Please design the shaft of a 750 W servo motor, 30,000 a year. Stations run rearward from the mounting face.

- Load: 19 h6, from -35 to -5; key 6 x 6 x 25; M6 end thread.
- Oil seal: 20 mm lip, between -1 and 6, fitted from the front.
- Bearings: 20 bore at 8 to 22, with a circlip ahead of it; 15 bore at 140 to 151.
- Rotor: bore 22, from 32 to 93, with a tab 3.9 wide that reaches in to 9.9 mm from the axis.
- Brake hub: bore 19, from 95 to 110.7; key 6 x 6 x 14; a circlip behind.
- Fixed brake parts: bore 21, from 114 to 139.
- Encoder: 9 mm taper of 1:10 from 157 to 166, M3 screw.

Rotor, hub and rear bearing go on from the rear. Loads are 7.16 N m, 245 N across at -19.5 and 98 N along.

The rotor, hub, rear bearing and encoder go on from the rear, so the diameters step down that way from one 26 mm collar: 22, 19, 18.6, 15 and 9 mm. The collar stands between 22 and 32 and stops the front bearing and the rotor.

I turn it from C45 bar, which can be hardened locally under the seal lip, and grind the seats between centres. A plain tapped hole would carry a centre only on the edge of its thread, so both end holes have 60° countersinks for the centres to run in, 9.6 mm wide on the M6 and 5.3 mm on the M3. Behind them, 16.9 and 6.5 mm of thread remain. The belt bends the front circlip groove, 19 mm at its floor, with 245 N × 27.5 mm = 6.7 N m, or 10 MPa. The fits set the sizes, not strength.

The rotor and hub seats are 0.04 and 0.03 mm over their bores, for a press fit. The 18.6 mm waist clears the fixed brake parts by over 1 mm. A ramp of about 30° from 19 to 20 mm leads the seal's lip on. The rotor's tab groove runs out through the shoulder at 95, so the tabs can enter.

The model, in build123d:

```python
"""Shaft. The keyways, for load, brake hub and rotor stacks, all face +x."""

from build123d import *

LEAD_IN, BREAK = 0.5, 0.3
TAP_DRILL = {2.5: 2.05, 3: 2.5, 4: 3.3, 6: 5}
FRONT_BEARING = (20, 47, 14, 28.6, 29.2)  # 6204-2RS
REAR_BEARING = (15, 35, 11, 21.4, 22)  # 6202-2RS
FRONT_BEARING_AT, REAR_BEARING_AT = 8, 140
COLLAR_AT = FRONT_BEARING_AT + FRONT_BEARING[2]
SHAFT_CLIP_SLOT = 1.3
SHAFT_CLIP, HUB_CLIP = (19, 4), (18, 3.9)  # groove and lug of DIN 471, 20 and 19
BEARING_PRESS = 0.006  # of the inner rings on the shaft: the middle of k5
STACK_AT = 35
CORE_BORE = 22
CORE_PRESS = 0.04
TAB_WAY_W = 4
TAB_WAY_DEPTH = 1.3
BALANCE_T = 3
SHAFT_D, SHAFT_OUT, SHAFT_USABLE = 19, 35, 30  # h6
SEAL_RAMP_L = 0.9  # leads the seal on, and stops the load's hub short of the seal
KEY_W = 6
KEY_L = 25
KEYWAY_DEPTH = 3.5
KEY_AT, KEYWAY_W = -19.5, KEY_W - 0.02  # P9
END_TAP, END_DRILL = 20, 24  # M6
COLLAR_D = 26
CORE_AT = STACK_AT - BALANCE_T
HUB_AT, HUB_L, HUB_BORE, HUB_PRESS, HUB_KEY_L = 95, 15.7, 19, 0.03, 14
HUB_CLIP_LAND, WAIST_D = 1.5, 18.6
STUB_AT, STUB_D = 152, 9
TAPER_AT, TAPER, SHAFT_END = 157, 1 / 10, 166  # for an encoder with a 9 mm taper socket
STUB_TAP, STUB_DRILL = 8.5, 10  # M3
END_CENTRE, STUB_CENTRE = 9.6, 5.3  # across the 60° countersinks, in which the grinder's centres run
CENTRE_DEPTH = 3**0.5 / 2  # from a countersink's rim to its tip, as a share of its width


def half_section(points):
    """A closed outline of (radius, z), to be revolved."""
    with BuildSketch(Plane.XZ) as section:
        with BuildLine():
            Polyline(*points, close=True)
        make_face()
    return section.sketch


def drill(spots, d, z_from, z_to):
    with Locations(*[(x, y, (z_from + z_to) / 2) for x, y in spots]):
        Cylinder(d / 2, abs(z_to - z_from), mode=Mode.SUBTRACT)


def tap(spots, size, z, thread, hole):
    """Blind tapped holes from level z; depths are negative toward the front."""
    drill(spots, size, z, z + thread)
    drill(spots, TAP_DRILL[size], z, z + hole)


def groove(bottom_d, top_d, z, width):
    return half_section([(bottom_d / 2, z), (top_d / 2, z), (top_d / 2, z + width), (bottom_d / 2, z + width)])


def step(d_from, d_to, z, edge=LEAD_IN):
    """A shoulder of the shaft at z, with its outer edge chamfered."""
    if d_to > d_from:
        return [(d_from / 2, z), (d_to / 2 - edge, z), (d_to / 2, z + edge)]
    return [(d_from / 2, z - edge), (d_from / 2 - edge, z), (d_to / 2, z)]


SEAL_TRACK_AT = SHAFT_USABLE - SHAFT_OUT
CORE_SEAT_D, HUB_SEAT_D = CORE_BORE + CORE_PRESS, HUB_BORE + HUB_PRESS
FRONT_JOURNAL_D, REAR_JOURNAL_D = FRONT_BEARING[0] + BEARING_PRESS, REAR_BEARING[0] + BEARING_PRESS
HUB_END = HUB_AT + HUB_L
HUB_SEAT_END = HUB_END + SHAFT_CLIP_SLOT + HUB_CLIP_LAND
SHAFT_CLIP_AT = FRONT_BEARING_AT - SHAFT_CLIP_SLOT
SHAFT_FRONT = [(SHAFT_D / 2 - LEAD_IN, -SHAFT_OUT), (SHAFT_D / 2, LEAD_IN - SHAFT_OUT), (SHAFT_D / 2, SEAL_TRACK_AT), (FRONT_JOURNAL_D / 2, SEAL_TRACK_AT + SEAL_RAMP_L),
               *step(FRONT_JOURNAL_D, COLLAR_D, COLLAR_AT, BREAK)]
SHAFT_REAR = [*step(COLLAR_D, CORE_SEAT_D, CORE_AT, BREAK), *step(CORE_SEAT_D, HUB_SEAT_D, HUB_AT), (HUB_SEAT_D / 2, HUB_SEAT_END), (WAIST_D / 2, HUB_SEAT_END + 1),
              *step(WAIST_D, REAR_JOURNAL_D, REAR_BEARING_AT, BREAK), *step(REAR_JOURNAL_D, STUB_D, STUB_AT), (STUB_D / 2, TAPER_AT),
              ((STUB_D - TAPER * (SHAFT_END - TAPER_AT - BREAK)) / 2, SHAFT_END - BREAK), ((STUB_D - TAPER * (SHAFT_END - TAPER_AT)) / 2 - BREAK, SHAFT_END)]
KEYWAYS = [(KEY_AT, KEY_L, KEYWAY_W, SHAFT_D / 2 - KEYWAY_DEPTH), (HUB_AT + HUB_L / 2, HUB_KEY_L, KEYWAY_W, HUB_BORE / 2 - KEYWAY_DEPTH),
           ((STACK_AT + HUB_AT) / 2, HUB_AT - STACK_AT + TAB_WAY_W, TAB_WAY_W, CORE_BORE / 2 - TAB_WAY_DEPTH)]  # middle, length, width, floor

with BuildPart() as shaft:
    revolve(half_section([(0, END_CENTRE * CENTRE_DEPTH - SHAFT_OUT), (END_CENTRE / 2, -SHAFT_OUT), *SHAFT_FRONT, *SHAFT_REAR,
                          (STUB_CENTRE / 2, SHAFT_END), (0, SHAFT_END - STUB_CENTRE * CENTRE_DEPTH)]), Axis.Z)
    for (bottom_d, _), z in ((SHAFT_CLIP, SHAFT_CLIP_AT), (HUB_CLIP, HUB_END)):
        revolve(groove(bottom_d, COLLAR_D, z, SHAFT_CLIP_SLOT), Axis.Z, mode=Mode.SUBTRACT)
    for middle, long, wide, floor in KEYWAYS:
        with BuildSketch(Plane.YZ.offset(floor)):
            with Locations((0, middle)):
                SlotOverall(long, wide, rotation=90)
        extrude(amount=KEY_W, mode=Mode.SUBTRACT)
    tap([(0, 0)], 6, -SHAFT_OUT, END_TAP, END_DRILL)
    tap([(0, 0)], 3, SHAFT_END, -STUB_TAP, -STUB_DRILL)

result = shaft.part
```
